The part lines one side of a hand-set tilt pivot in an ankle exerciser. It also keeps a clamp plate in place and spaces the sheet walls around it.

- Datum: the inner face of the housing wall, which is 1.5 mm thick and has a 12 H7 hole.
- Outward, the stand's cheek begins 3.1 mm from the datum.
- Inward, a clamp plate 4 mm thick with a 14 mm bore lies from 1.6 to 5.6 mm. It must hang on this part and stay there.
- Further in, the calf trough's wall begins at 10.5 mm.
- A 7.93 mm steel bolt passes through everything.
- Powder coats can take up 0.16 mm in each gap.
- Load: about 300 N across the axis. The housing tilts by up to 60°, slowly and seldom.
- No lubrication in service; 4,000 a year.

Three jobs on one axis suggest one stepped bush, turned from phosphor bronze bar, which runs dry on a steel bolt at this load. With an 8 mm bore and 12.8 mm of length, 300 N gives about 3 MPa.

The spigot is 12.04 mm in diameter, a 0.04 mm press in the wall, with a 0.3 mm lead chamfer. It is 2.7 mm long and so ends 0.4 mm short of the cheek. Behind it a 13.9 mm journal shoulders against the wall and carries the plate's 14 mm bore. The journal is 6 mm long: 1.6 mm of gap, 4 mm of plate and 0.4 mm of play.

An 18 mm flange keeps the plate from sliding off. It is 4.1 mm thick and leaves 0.4 mm to the trough. Each 0.4 mm is more than the coats can take up, so the pivot stays free without loose washers.

CAD program (CadQuery, mm):

```python
"""Pivot sleeve. Pressed into the housing wall, whose inner face is z = 0, it bears on the bolt and keeps the clamp plate behind its flange"""

import cadquery as cq

PIVOT_D = 8  # H7 in stand, sleeves, trough and bushes
PIVOT_PLAY = 0.4  # along the axis, beside each sleeve and bush; the coats take 0.16 of it
WASHER_T = 1.6
STAND_T = 2.5
STAND_Y = 85.5
HOUSING_T = 1.5
HOUSING_Y = STAND_Y - STAND_T - WASHER_T
PLATE_T = 4
TROUGH_T = 1.5
TROUGH_STANDOFF = 12
TROUGH_Y = HOUSING_Y - HOUSING_T - TROUGH_STANDOFF + TROUGH_T
PIVOT_SEAT = 12
PIVOT_JOURNAL = 13.9
PIVOT_FLANGE = 18
PIVOT_SPIGOT_L, PIVOT_JOURNAL_L = HOUSING_T + WASHER_T - PIVOT_PLAY, WASHER_T + PLATE_T + PIVOT_PLAY
PIVOT_FLANGE_H = HOUSING_Y - HOUSING_T - PIVOT_JOURNAL_L - TROUGH_Y - PIVOT_PLAY
BUSH_PRESS = 0.04
BUSH_LEAD = 0.3
CHAMFER = 0.4

sleeve = (
    cq.Workplane("XY")
    .circle((PIVOT_SEAT + BUSH_PRESS) / 2)
    .extrude(-PIVOT_SPIGOT_L)
    .faces(">Z")
    .workplane()
    .circle(PIVOT_JOURNAL / 2)
    .extrude(PIVOT_JOURNAL_L)
    .faces(">Z")
    .workplane()
    .circle(PIVOT_FLANGE / 2)
    .extrude(PIVOT_FLANGE_H)
    .faces(">Z")
    .workplane()
    .hole(PIVOT_D)
    .faces("<Z")
    .edges()
    .chamfer(BUSH_LEAD)
    .faces(">Z")
    .edges()
    .chamfer(CHAMFER)
)

result = sleeve
```
